We need a foot to hang a 125 A changeover switch on an upright plate in a dry cabinet. One goes behind each end of the switch, so 40,000 a year.

Measure from the middle of the foot, on the vertical line of the tie screws. Two M4 ties leave the switch's back at ±32.5 mm, end 5.5 mm behind it and clamp the whole stack to the foot. The mounting plate stands 32 mm behind that back. Its M6 threads are on the same line at ±47.5 mm, and the two feet's lines are 122 mm apart.

A moulded skirt, 27 mm deep, begins 11 mm inboard of the line. The switch ends 9.5 mm outboard, and 43 mm above and below the middle. The M6 screws are driven straight from the front.

A hand may pull sideways with 100 N, 205 mm off the plate. The mounting screws must earth the ties through the foot.

A channel bridges the 32 mm and gives a flange to each side. It is stamped from 2.5 mm DC01 in a progressive die and zinc plated, so it conducts from the mounting screws to the ties.

The web lies inboard, 1 mm clear of the skirt, and both flanges end flush with the switch. The front flange is only 82 mm long, which leaves the M6 heads and the driver free. The base flange runs on to 114 mm to reach the screws.

Bare sheet would give the M4 ties 3.6 turns of thread. Drawn collars make it 4 mm, or 5.7 turns. The M6 slots are 7 mm wide and open outward, so threads a little over 122 mm apart still fit.

The hand's pull puts 100 x 205 / 122 = 168 N on a foot, 84 N a screw. At 7.5 mm from the web, on 16 mm of flange, that is 630 / 16.7 = 38 MPa. The foot is symmetrical, so one design serves both ends.

CAD program (CadQuery, mm):

```python
"""Foot. A channel, drawn lying on its web: x along the foot from its middle, y from the switch's back to the mounting plate,
z outboard from the web's face between the flanges. The ties' line is at z = 7.5."""

import cadquery as cq

DECK_LENGTH = 141
TIE_X = 61
TIE_Y = 32.5
STOUT, BEND_R = 2.5, 1.5  # the sheet's thickness, and the radius inside its bends
FOOT_WEB, FOOT_DEPTH, FOOT_HEIGHT, FOOT_NECK, FOOT_TAPER = 53.5, 32, 114, 82, 8
SLOT_W, SLOT_Y, COLLAR = 7, 47.5, 1.5
FOOT_FLANGE = DECK_LENGTH / 2 - FOOT_WEB

outer, base = BEND_R + STOUT, FOOT_DEPTH - STOUT - BEND_R
foot = (
    cq.Workplane("YZ", origin=(-FOOT_HEIGHT / 2, 0, 0))
    .moveTo(0, FOOT_FLANGE)
    .lineTo(0, BEND_R)
    .tangentArcPoint((outer, -outer))
    .lineTo(base, -STOUT)
    .tangentArcPoint((outer, outer))
    .lineTo(FOOT_DEPTH, FOOT_FLANGE)
    .lineTo(FOOT_DEPTH - STOUT, FOOT_FLANGE)
    .lineTo(FOOT_DEPTH - STOUT, BEND_R)
    .tangentArcPoint((-BEND_R, -BEND_R))
    .lineTo(outer, 0)
    .tangentArcPoint((-BEND_R, BEND_R))
    .lineTo(STOUT, FOOT_FLANGE)
    .close()
    .extrude(FOOT_HEIGHT)
    .edges("|Y and >Z")
    .fillet(1.5)
)

# only the base flange has the full length
notch = (
    cq.Workplane("XY")
    .moveTo(FOOT_NECK / 2, 0)
    .lineTo(FOOT_HEIGHT / 2, 0)
    .lineTo(FOOT_HEIGHT / 2, base)
    .lineTo(FOOT_NECK / 2, base - FOOT_TAPER)
    .close()
    .extrude(FOOT_FLANGE, both=True)
    .edges(cq.selectors.NearestToPointSelector((FOOT_NECK / 2, base - FOOT_TAPER, 0)))
    .fillet(3)
)
foot = foot.cut(notch).cut(notch.mirror("YZ"))

slots = (
    cq.Workplane("XZ", origin=(0, FOOT_DEPTH, 0))
    .pushPoints([(s * SLOT_Y, TIE_X - FOOT_WEB + FOOT_FLANGE / 2) for s in (1, -1)])
    .slot2D(FOOT_FLANGE + SLOT_W, SLOT_W, 90)
    .extrude(STOUT)
)
foot = foot.cut(slots)

# tapped collars for the tie screws
ties = cq.Workplane("XZ").pushPoints([(s * TIE_Y, TIE_X - FOOT_WEB) for s in (1, -1)])
foot = foot.union(ties.circle((4 + STOUT) / 2).extrude(-(STOUT + COLLAR)))
foot = foot.cut(ties.circle(2).extrude(-(STOUT + COLLAR)))

result = foot
```
